To change the tool of a wire bonder, the operator turns a small handle by 90°, and the tool rises clear. This part sits on the handle's shaft and presses down a pin on the rear of the tool's lever.

Requirements, from the shaft's axis:

- Shaft: 5.95 mm in diameter, horizontal.
- Pin: 4 mm thick, horizontal, at right angles to the shaft. Its axis lies 15 mm below the shaft's, and its end reaches 6 mm past it.
- Handle off: the pin rises 4.6 mm in normal work and must touch nothing.
- Handle on: the pin is held 1.5 mm below its rest height.
- The pin pushes up with about 0.3 N. It is also a live signal contact and must stay insulated from the shaft.
- The part must be fixed on the shaft at a chosen angle.
- 200 a year.

A round eccentric does this without any cam profile: a slice of 22 mm acetal rod, 13 mm long, with a reamed 6 mm hole off its centre. Acetal insulates the pin and slides on it.

The hole is offset 3.5 mm in both directions. With the handle off, the lowest point is 11 − 3.5 = 7.5 mm below the shaft. The pin's top is 13 mm below, so 5.5 mm is free and 0.9 mm remains when the pin is fully up. After a quarter turn the lowest point is 11 + 3.5 = 14.5 mm down, which presses the pin by 1.5 mm.

In that position the contact lies 3.5 mm past the shaft, still 2.5 mm inside the pin's end. The thinnest wall is 3 mm. A tapped M4 hole for a set screw runs through the thick side, where about 11 mm of plastic takes the 6 mm screw in full.

CAD program (build123d, mm):

```python
"""Lifter cam. Of acetal, so that it leaves the contact pin insulated; turned off, it clears the pin's whole stroke"""

from build123d import *

BACK = (0, 1, 0)
UP = (0, 0, 1)
ADD = Mode.ADD
CUT = Mode.SUBTRACT
LIFTER_THROW = 3.5
LIFTER_CAM_D = 22


def on(at, way=UP, x=None):
    """The place at a point whose z axis points the given way."""
    return Location(Plane(origin=tuple(at), x_dir=x, z_dir=tuple(way)))


def boss(d, spots, way, length, mode=ADD):
    with Locations(*[on(at, way) for at in spots]):
        Cylinder(d / 2, length, align=(Align.CENTER, Align.CENTER, Align.MIN), mode=mode)


def drill(d, spots, way, depth):
    boss(d, spots, way, depth, CUT)


with BuildPart() as cam:
    boss(LIFTER_CAM_D, [(-LIFTER_THROW, 0, LIFTER_THROW)], BACK, 13)
    drill(6, [(0, 0, 0)], BACK, 13)
    drill(4, [(0, 6.5, 0)], UP, 15)

result = cam.part
```
